This body joins the robot's bend axis to its tool axis and houses a greased mitre gear pair, whose gears are 32 mm across and reach 30 mm from the datum. The datum is the point where the axes cross.

It swings 135° each way in a fork 88 mm wide and 108 mm deep. On one side a reducer's output, 62 mm across, seats 29 mm from the datum. It has twelve M3 threads on a 50 mm circle and reaches outward past the body. On the other side, at 43 mm, a trunnion enters a 58 mm bore by 4 mm, with six M3 screws on a 65 mm circle.

In front, at 67 mm, sits an 86 mm square housing with an 80.5 mm recess and four M5 screws on a 70 mm square. A 35 × 10 mm bearing on the tool axis lies from 34 to 44 mm. It slides in from the front, and its outer ring stands still.

The payload puts 12.3 N m on the bend axis, and the drive peaks at 70 N m. The grease must be renewable. 400 a year.

Every gram here hangs at the end of the arm, so the body is A356 aluminium. At 400 a year it is sand cast, and only seats, mating faces and holes are machined.

The back is round about the bend axis with a radius of 43 mm, so its gap to the fork stays the same at every angle. At 86 mm wide it leaves 1 mm at each cheek. Top and underside are drafted by 1.5° and stay as cast.

A 58 mm bore from the trunnion's side forms the gear room. It stops at a web 6.5 mm thick, which the reducer's twelve screws pass from inside. On the web's other face a 3 mm deep pilot centres the reducer, and a 68 mm relief clears it.

The bearing's seat is 35.01 mm, a sliding fit for a still ring, behind a 41 mm way that lets the bearing in easily. A spigot 2.5 mm high centres the front housing. Two M8 ports in the round back let grease in and out between the fork's cheeks.

CAD program (CadQuery, mm):

```python
"""Wrist body."""

import math
import cadquery as cq

PITCH = {3: 0.5, 5: 0.8, 8: 1.25}
CLEARANCE = {3: 3.4}
PLAY = 0.04  # taken off every spigot and sliding shaft
RING_PLAY = 0.01  # a ball bearing is pressed by the ring that turns; its other ring slides
LEAD_IN = 0.5
DRAFT = 1.5

BEARING_6003 = (17, 35, 10)

FORE_SIDE = 56
WRIST_HALF = 43
WRIST_FRONT = 67
WAVE_OUTPUT = 62
WAVE_FLANGE = 80
WAVE_SEAT = 27
WAVE_GRIP = 6.5
J5_UNIT_Y = FORE_SIDE - WAVE_SEAT
WRIST_BORE = 58
WRIST_RELIEF = 68
WRIST_PORT_ANGLE = 60  # the mitre gears' grease inlet and outlet lie in the wrist's round back, between the fork's cheeks


def tapped_holes(mouths, size, reach, drilled=0):
    """Threads for screws that reach this far in; drilled is the depth of a passage that goes on behind the thread."""
    thread_depth = math.ceil(reach + 1.5 * PITCH[size])
    drill_depth = drilled or thread_depth + 2 * PITCH[size]
    core = round(size - PITCH[size] + 0.01, 1)
    return mouths.cboreHole(core, size, thread_depth, drill_depth)


J6_BEARING_FROM = 34


def wrist_body(front=WRIST_FRONT):
    """Its round back, top and underside stay as cast."""
    half = (
        cq.Workplane("XZ")
        .moveTo(0, WRIST_HALF)
        .lineTo(-front - 2, WRIST_HALF)
        .lineTo(-front - 2, -WRIST_HALF)
        .lineTo(0, -WRIST_HALF)
        .threePointArc((WRIST_HALF, 0), (0, WRIST_HALF))
        .close()
        .extrude(WRIST_HALF, taper=DRAFT)
    )
    body = half.mirror("XZ", union=True)
    return body.cut(cq.Workplane("ZY", origin=(-front, 0, 0)).rect(100, 100).extrude(10))


WRIST_REGISTER, WRIST_SPIGOT, WRIST_PILOT, J6_BEARING_SEAT = WAVE_FLANGE + 0.5, 2.5, 3, BEARING_6003[1] + RING_PLAY
J6_BEARING_WAY, J6_BEARING_MOUTH = BEARING_6003[1] + 6, J6_BEARING_FROM + BEARING_6003[2] + 2 - WRIST_FRONT

j6_housing = cq.Workplane("ZY", origin=(-WRIST_FRONT, 0, 0))
trunnion = cq.Workplane("XZ", origin=(0, -WRIST_HALF, 0))
wave_screw_seat = cq.Workplane("XZ", origin=(0, J5_UNIT_Y - WAVE_GRIP, 0))

spigot = j6_housing.circle((WRIST_REGISTER - PLAY) / 2).extrude(WRIST_SPIGOT).faces("<X").chamfer(LEAD_IN)

# seat of the J5 unit, with its relief
pilot_y = J5_UNIT_Y + WRIST_PILOT
j5_seat = (
    cq.Workplane("XY")
    .polyline([
        (0, J5_UNIT_Y),
        (WAVE_OUTPUT / 2, J5_UNIT_Y),
        (WAVE_OUTPUT / 2, pilot_y - LEAD_IN),
        (WAVE_OUTPUT / 2 + LEAD_IN, pilot_y),
        (WRIST_RELIEF / 2, pilot_y),
        (WRIST_RELIEF / 2, FORE_SIDE),
        (0, FORE_SIDE),
    ])
    .close()
    .revolve(360, (0, 0), (0, 1))
)

# bore from the trunnion's side
trunnion_bore = (
    cq.Workplane("XY")
    .polyline([
        (0, -WRIST_HALF),
        (WRIST_BORE / 2 + LEAD_IN, -WRIST_HALF),
        (WRIST_BORE / 2, -WRIST_HALF + LEAD_IN),
        (WRIST_BORE / 2, J5_UNIT_Y - WAVE_GRIP),
        (0, J5_UNIT_Y - WAVE_GRIP),
    ])
    .close()
    .revolve(360, (0, 0), (0, 1))
)

# way and seat of the J6 bearing
way_x = -WRIST_FRONT - WRIST_SPIGOT
mouth_x = -WRIST_FRONT - J6_BEARING_MOUTH
j6_bore = (
    cq.Workplane("XY")
    .polyline([
        (way_x, 0),
        (way_x, J6_BEARING_WAY / 2 + LEAD_IN),
        (way_x + LEAD_IN, J6_BEARING_WAY / 2),
        (mouth_x, J6_BEARING_WAY / 2),
        (mouth_x, J6_BEARING_SEAT / 2 + LEAD_IN),
        (mouth_x + LEAD_IN, J6_BEARING_SEAT / 2),
        (0, J6_BEARING_SEAT / 2),
        (0, 0),
    ])
    .close()
    .revolve(360, (0, 0), (1, 0))
)

wrist = wrist_body().union(spigot).cut(j5_seat).cut(trunnion_bore).cut(j6_bore)

wrist = wrist.copyWorkplane(wave_screw_seat).polarArray(25, 15, 360, 12).hole(CLEARANCE[3], WAVE_GRIP)
wrist = tapped_holes(wrist.copyWorkplane(trunnion).polarArray(32.5, 30, 360, 6), 3, 6)
wrist = tapped_holes(wrist.copyWorkplane(j6_housing).rarray(70, 70, 2, 2), 5, 10)

for side in (-1, 1):
    angle = math.radians(side * WRIST_PORT_ANGLE)
    way = cq.Vector(math.cos(angle), 0, -math.sin(angle))
    port = cq.Workplane(cq.Plane(origin=way * WRIST_HALF, xDir=(0, 1, 0), normal=way))
    wrist = tapped_holes(wrist.copyWorkplane(port).pushPoints([(0, 0)]), 8, 8, drilled=WRIST_HALF - WRIST_BORE / 2 + 3)

result = wrist
```
